- Floor of an electronics box on a hot motor. Origin: middle of the wire opening, on the motor's pad; x rearward, z away from the motor.
- Pad: 18 bore with a 1 mm O-ring round it; M3 threads at (±5, ±19.8). It ends at x = -12; ahead of that the motor lies at least 2.7 lower, except beyond y = -16.5, where the power connector stands on a pad level with this one.
- Hood: rim at z = 8.4 over a gasket pressed to 1.6; 30 wide from x = -46 to 11.5, then 22 wide to x = 20. Its nose seats at z = 11.3. M2.5 screws from below at (15, ±7) and (-49, ±11.8). It needs locating.
- Board: 24 wide, x = -43 to 8, underside at z = 11; M2.5 at (-39, 8) and (-12, -8). A soft heat pad, 6.5 thick when free, lies under it.
- Knocks on a socket at x = -60, z = 27.5.
- About 110 °C, IP64; 20,000 a year.

The base takes heat from the board and knocks from a socket far ahead of its screws, so it is metal: A380, die cast, then drilled and tapped in a jig.

The foot is 22 x 48, and its countersunk M3 screws lie outside the 30 mm hood, where a driver reaches them with the box closed. A 17.7 pilot enters the pad's bore, with a 15 mm opening for the wires.

From the foot the base reaches 41 mm forward without support. Four ribs, 2.8 wide and 3.2 high, stiffen that stretch and end 0.3 above the pad's plane.

The floor is 2 thick, with its top at z = 5.5. Two posts hold the board at 11, so the heat pad is squeezed from 6.5 to 5.5.

Two 4.6 collars pass through the gasket, and a 2.5 peg stands on the front step. Together they place the hood.

The model, in build123d:

```python
"""Module base."""

import functools
import math
from build123d import *

CORE_DRAFT = 2
CAST_R = 1
PITCH = {2.5: 0.45, 3: 0.5, 4: 0.7, 5: 0.8}
CLEAR = {2.5: 2.9, 3: 3.4, 4: 4.5}
MODULE_W = 30
HOOD_FRONT = -46
HOOD_BACK = 11.5
HOOD_Z = 8.4
HOOD_R = 3
HOOD_DRAFT = 1.5
TAIL_W = 22
TAIL_BACK = 20
BASE_Z = 3.5
STEP_FRONT = -51.8
STEP_TOP = 11.3
NOTCH_Z = 6.7
NOSE_SCREW_AT = (-49, 11.8)
HOOD_WALL = 2
HOOD_SCREW_AT = (15, 7)
SEAL_SET = 1.6
SEAL_W = 3.2
HOOD_STOP_D = 4.6
HOOD_STOP_IN = 0.8
HOOD_PEG = (2.8, 1.8)
BASE_RIBS, BASE_RIB_T, BASE_RIB_H = (-8, -2.7, 2.7, 8), 2.8, 3.2
PEDESTAL = (22, 48)
EAR_HOLES = (10, 39.6)
EAR_SINK = 6.8
OPENING_D = 15
MODULE_PILOT_D = 18
MODULE_PILOT_H = 1.5
CARD_Z = 11
CARD_HOLES = [(-39, 8), (-12, -8)]
POST_D = 5.5
POST_THREAD = 5.1
BASE_TOP = HOOD_Z - SEAL_SET
LOW = (Align.CENTER, Align.CENTER, Align.MIN)


def tan(degrees):
    return math.tan(math.radians(degrees))


def four(x, y):
    return [(x, y), (-x, y), (-x, -y), (x, -y)]


EAR_SCREWS = four(EAR_HOLES[0] / 2, EAR_HOLES[1] / 2)
NOSE_SCREWS = [(NOSE_SCREW_AT[0], side * NOSE_SCREW_AT[1]) for side in (1, -1)]
HOOD_SCREWS = [(HOOD_SCREW_AT[0], side * HOOD_SCREW_AT[1]) for side in (1, -1)]


def half_section(*points):
    """A section through (radius, z) points, to revolve about Z; a third number rounds that corner."""
    with BuildSketch(Plane.XZ) as section:
        Polygon(*(p[:2] for p in points), align=None)
        for x, y, radius in (p for p in points if len(p) > 2):
            fillet(section.vertices().sort_by_distance((x, y, 0))[0], radius)
    return section.sketch


def cone(r, start, end, draft=CORE_DRAFT):
    """A cone on Z that has radius r at start and widens by its draft toward end."""
    with BuildPart() as body:
        revolve(half_section((0, start), (r, start), (r + abs(end - start) * tan(draft), end), (0, end)), Axis.Z)
    return body.part


def plan(front, back, width, r, z):
    """A rounded rectangle that lies along X."""
    with BuildSketch(Plane.XY.offset(z)) as section:
        with Locations(((front + back) / 2, 0)):
            RectangleRounded(back - front, width, r)
    return section.sketch


def pocket(mouth, depth, draft):
    """The core of a drafted pocket with a rounded floor."""
    with BuildPart() as core:
        extrude(mouth, depth, taper=draft)
        fillet(core.edges().group_by(Axis.Z)[0 if depth < 0 else -1], CAST_R)
    return core.part


def drill_depth(d, thread):
    return thread + 3 * PITCH[d]


@functools.cache
def tapped(d, thread):
    """A blind tapped hole from z = 0 downward, with its tap drill and point."""
    r, depth = (d - PITCH[d]) / 2, drill_depth(d, thread)
    with BuildPart() as hole:
        revolve(half_section((0, 0), (d / 2, 0), (d / 2, -thread), (r, -thread), (r, -depth), (0, -depth - r * tan(20))), Axis.Z)
    return hole.part


def module_outline(z, front=HOOD_FRONT):
    with BuildSketch(Plane.XY.offset(z)) as section:
        add(plan(front, HOOD_BACK, MODULE_W, HOOD_R, 0))
        add(plan(0, TAIL_BACK, TAIL_W, HOOD_R, 0))
    return section.sketch


def notch_cores():
    """Corner notches for the heads of the module's front screws."""
    with BuildPart() as cores:
        with BuildSketch(Plane.XY.offset(NOTCH_Z)):
            with Locations(*((x - 1.2, y * 1.1) for x, y in NOSE_SCREWS)):
                RectangleRounded(8, 8, 2.4)
        extrude(amount=BASE_Z - NOTCH_Z - 1, taper=-3)
    return cores.part


@functools.cache
def base_casting():
    floor = BASE_Z + HOOD_WALL
    with BuildPart() as base:
        extrude(module_outline(BASE_Z, STEP_FRONT), BASE_TOP - BASE_Z, taper=CORE_DRAFT)
        extrude(plan(STEP_FRONT, HOOD_FRONT - 0.1, MODULE_W, 1, BASE_Z), STEP_TOP - BASE_Z, taper=HOOD_DRAFT)
        with BuildSketch(Plane.XY.offset(BASE_Z)):  # foot with two ears
            RectangleRounded(*PEDESTAL, 3)
        extrude(amount=-BASE_Z, taper=3)
        with BuildSketch(Plane.XY.offset(BASE_Z)):  # ribs under the overhang, against a knock on the socket
            with Locations(*((HOOD_FRONT + 1, y) for y in BASE_RIBS)):
                RectangleRounded(-HOOD_FRONT - PEDESTAL[0] / 2 + 2, BASE_RIB_T, 1, align=(Align.MIN, Align.CENTER))
        extrude(amount=-BASE_RIB_H, taper=3)
        with Locations(*HOOD_SCREWS):  # collars through the gasket
            add(cone(HOOD_STOP_D / 2, HOOD_Z + HOOD_STOP_IN, BASE_TOP - 0.5, 3))
        with Locations((NOSE_SCREW_AT[0], 0)):
            add(cone(HOOD_PEG[0] / 2 - 0.15, STEP_TOP + HOOD_PEG[1], STEP_TOP - 0.5, 4))
        Cone(MODULE_PILOT_D / 2 - 0.15, MODULE_PILOT_D / 2 - 0.3, MODULE_PILOT_H, rotation=(180, 0, 0), align=LOW)
        add(pocket(plan(HOOD_FRONT + SEAL_W, HOOD_BACK - SEAL_W, MODULE_W - 2 * SEAL_W, 2, BASE_TOP), floor - BASE_TOP, 5), mode=Mode.SUBTRACT)
        with Locations(*((*p, floor) for p in CARD_HOLES)):
            Cone(POST_D / 2 + 0.3, POST_D / 2, CARD_Z - floor, align=LOW)
        with Locations((0, 0, -MODULE_PILOT_H)):
            Cone(OPENING_D / 2, OPENING_D / 2 + 0.5, BASE_TOP + MODULE_PILOT_H, align=LOW, mode=Mode.SUBTRACT)
        add(notch_cores(), mode=Mode.SUBTRACT)
    return base.part


with BuildPart() as base:
    add(base_casting())
    with Locations(*((*p, STEP_TOP) for p in NOSE_SCREWS + HOOD_SCREWS)):
        Hole(CLEAR[2.5] / 2)
    with Locations(*((*p, BASE_Z) for p in EAR_SCREWS)):
        CounterSinkHole(CLEAR[3] / 2, EAR_SINK / 2, BASE_Z, 90)
    with Locations(*((*p, CARD_Z) for p in CARD_HOLES)):
        add(tapped(2.5, POST_THREAD), mode=Mode.SUBTRACT)

result = base.part
```
